Beside the sample racks of an analyzer, the plastic deck ends in a free edge. Users lean on it with up to 100 N. One support per machine is needed, 150 a year.

Datum: the bench under the machine's left front corner; x right, y back, z up.

- It may stand on the base plate, top z 20.
- The deck's edge runs along y 123 from x 428. Its underside is at z 128.7 over y 124 and falls 1 mm in 16 toward the front.
- The rack bed's front face is at y 124, with M3 threads at x 490, 530 and 680, z 55.
- A drawer slide runs from front to back under the bed, at x 718 to 728 and z 22.5 to 49.5. The support must end short of it.
- Two sensors for a waste canister share the screws at x 490 and 530. They sit on the support's front face, and the thicker one is 6.5 mm. The canister's back can stand as far back as y 115.

A bent sheet can stand on the base plate, bolt to the rack bed and carry the deck with one flange. I laser it from 2 mm aluminium 5052-H32, bend it once and anodise it black.

The sensors limit the thickness. From the bed at y 124, 2 mm of sheet and 6.5 mm of sensor end at y 115.5, which leaves 0.5 mm to the canister.

The wall runs 287 mm along the racks and is 108.7 mm high. Its flange reaches forward to y 108 and follows the deck's slope, so the deck lies flat on it. If 50 mm of length takes the 100 N at the flange's front edge, 15 mm from the wall's middle, the bend sees 100 × 15 / (50 × 2² / 6) = 45 MPa. That is far below this alloy's yield point.

Three 3.4 mm holes match the bed. Two of them also take the sensors' screws, so the sensors need no bracket.

CAD program (FreeCAD, mm):

```python
"""Rack wall."""

import math
import FreeCAD as App
import Part
from FreeCAD import Vector

RIGHT = Vector(1, 0, 0)
FORE = Vector(0, -1, 0)
CLEAR = {2.5: 2.9, 3: 3.4, 4: 4.5, 5: 5.5}  # clearance holes by thread


def grid(us, vs):
    return [(u, v) for u in us for v in vs]


def span(pair):
    return pair[1] - pair[0]


SKIN = 4
DECK_FRONT_Z = 125
DECK_Z = 142
DECK_LEVEL_Y = 272
DECK_SLOPE = (DECK_Z - DECK_FRONT_Z) / DECK_LEVEL_Y
FOOT_H = 10
BASE_Z = (FOOT_H + SKIN, FOOT_H + SKIN + 6)
BASE_TOP = BASE_Z[1]
RACK_WALL_X, RACK_WALL_T, RACK_WALL_SCREWS = (429, 716), 2, grid((490, 530, 680), (55,))  # the first two screws also hold the waste's sensors
RACK_SLOT_Y = (123, 191)


def side(x, points):
    """Points seen from the right: y, z."""
    return [Vector(x, y, z) for y, z in points]


def at_y(points, y):
    return [Vector(x, y, z) for x, z in points]


def corner(solid, point, r):
    """Rounds the edge whose middle is at point."""
    edge = min(solid.Edges, key=lambda e: e.CenterOfMass.distanceToPoint(point))
    return solid.makeFillet(r, [edge])


def holes(solid, points, way, d, depth):
    """Holes drilled along way. One at a thread's major diameter is tapped."""
    return solid.cut([Part.makeCylinder(d / 2, depth, p, way) for p in points])


def strip(path, t, r, width):
    """A bent sheet that lies on the left of path, with the inside radius r. It extends toward +x."""
    ways = [(b - a).normalize() for a, b in zip(path, path[1:])]
    turns = list(zip([ways[0], *ways], [*ways, ways[-1]]))
    twins = [p + RIGHT.cross(a + b) * (t / (1 + a.dot(b))) for p, (a, b) in zip(path, turns)]
    outline = [*path, *twins[::-1], path[0]]
    sheet = Part.Face(Part.makePolygon(outline)).extrude(RIGHT * width)
    for p, q, (a, b) in list(zip(path, twins, turns))[1:-1]:
        for point, radius in zip((p, q) if a.cross(b).x > 0 else (q, p), (r + t, r)):
            sheet = corner(sheet, point + RIGHT * (width / 2), radius)
    return sheet


def deck_z(y):
    return DECK_FRONT_Z + DECK_SLOPE * y


def deck_underside(y):
    return deck_z(y) - SKIN * math.hypot(1, DECK_SLOPE)


y, flange = RACK_SLOT_Y[0] + 1, 16
path = side(RACK_WALL_X[0], [(y, BASE_TOP), (y, deck_underside(y)), (y - flange, deck_underside(y - flange))])
wall = strip(path, RACK_WALL_T, RACK_WALL_T, span(RACK_WALL_X))
wall = holes(wall, at_y(RACK_WALL_SCREWS, y), FORE, CLEAR[3], RACK_WALL_T)

result = wall
Part.show(result)
```
